This piece links a tow bar's yoke to its shank: it pitches in the yoke and rolls in the shank. Take the pitch bolt's axis as datum.

**Yoke:** a 19 mm fitted bolt passes through a fork 39.3 mm wide, with a 1.5 mm washer on each side. The fork's floor is 29 mm ahead of the bolt, and its ears are rounded to 26 mm about it.

**Shank:** a 35 mm bush runs from 30 to 50 mm behind the bolt. Its 47 mm collar faces forward, and the collar's mouth is relieved by 2.5 mm. A 28 mm bush runs from 102 to 122 mm. A 2 mm thrust washer follows, then an 8 mm cap, 40 mm across, held by an M16 × 35 screw and keyed by a 3 mm pin at 11 mm radius. Allow 0.4 mm of end play.

The load is 17.8 kN, up to 30° off the roll axis, applied 58 mm ahead of the bolt. Road salt. 3,000 a year.

Turned 30°, the load puts 8.9 kN across the stem, 88 mm ahead of the front bush's collar. That is 783 N·m, or 188 MPa on a 34.9 mm journal. I choose 42CrMo4, quenched and tempered, turned from bar, then milled, drilled and zinc-plated.

The eye is a ball of 26 mm radius, which clears the fork's floor by 3 mm. Two flats bring it to 36 mm wide. They run back to 27 mm, so that the ears swing past the 47 mm neck.

A 2.5 mm fillet joins stem and neck, where the bending is greatest, and fits the relief in the bush. Behind the front bush the stem tapers to 27.9 mm, as the bending falls off toward the rear one.

It ends 94.4 mm behind the neck: 92 mm over the two bushes and the collar, 2 mm of washer and 0.4 mm of play. The end is tapped M16 and has a hole for the pin, so that rolling puts no torque on the screw.

CAD program (FreeCAD, mm):

```python
"""Swivel. A ball eye with two flats; the stem lies along z, and tapers as its bending falls off."""

import FreeCAD as App
import Part
from FreeCAD import Vector

PITCH_HOLE = 19.1
EYE_R, EYE_W, NECK_D, FLAT_X, SHOULDER_X = 26, 36, 47, 27, 30  # from the pitch bolt
SEAT_LONG = 90
FRONT_D, REAR_D, STEM_PLAY, END_PLAY, STEM_FILLET, BUSH_LONG, BUSH_WALL = 35, 28, 0.1, 0.4, 2.5, 20, 2  # the stem's journals and their bushes
CAP_T = 8
CAP_SCREW = 16
STEM_THREAD = 35
CAP_PIN = 3
CAP_PIN_R = 11
STEM_LONG = SEAT_LONG + 2 * BUSH_WALL + END_PLAY

STEM_END = SHOULDER_X + STEM_LONG
STEM = [((FRONT_D - STEM_PLAY) / 2, SHOULDER_X), ((FRONT_D - STEM_PLAY) / 2, SHOULDER_X + BUSH_LONG + 2), ((REAR_D - STEM_PLAY) / 2, STEM_END - BUSH_LONG - 5),
        ((REAR_D - STEM_PLAY) / 2, STEM_END - 0.5), ((REAR_D - STEM_PLAY) / 2 - 0.5, STEM_END)]

profile = [(0, 0), (NECK_D / 2, 0), (NECK_D / 2, SHOULDER_X), *STEM, (0, STEM_END), (0, 0)]
face = Part.Face(Part.makePolygon([Vector(x, 0, z) for x, z in profile]))
part = face.revolve(Vector(0, 0, 0), Vector(0, 0, 1), 360)

root = [
    e for e in part.Edges
    if isinstance(e.Curve, Part.Circle)
    and abs(e.Curve.Center.z - SHOULDER_X) < 0.01
    and e.Curve.Radius < FRONT_D / 2
]
part = part.makeFillet(STEM_FILLET, root)
part = part.fuse(Part.makeSphere(EYE_R))

for y in (EYE_W / 2, -EYE_W / 2 - EYE_R):
    flat = Part.makeBox(3 * EYE_R, EYE_R, 3 * EYE_R, Vector(-3 * EYE_R / 2, y, FLAT_X - 3 * EYE_R))
    part = part.cut(flat)

part = part.cut(Part.makeCylinder(PITCH_HOLE / 2, 4 * EYE_R, Vector(0, -2 * EYE_R, 0), Vector(0, 1, 0)))

down = Vector(0, 0, -1)
for x, diameter, depth in (
    (0, CAP_SCREW, STEM_THREAD),
    (0, CAP_SCREW - 2, STEM_THREAD + 6),
    (CAP_PIN_R, CAP_PIN + 0.2, CAP_T),
):
    part = part.cut(Part.makeCylinder(diameter / 2, depth, Vector(x, 0, STEM_END), down))

result = part
Part.show(result)
```
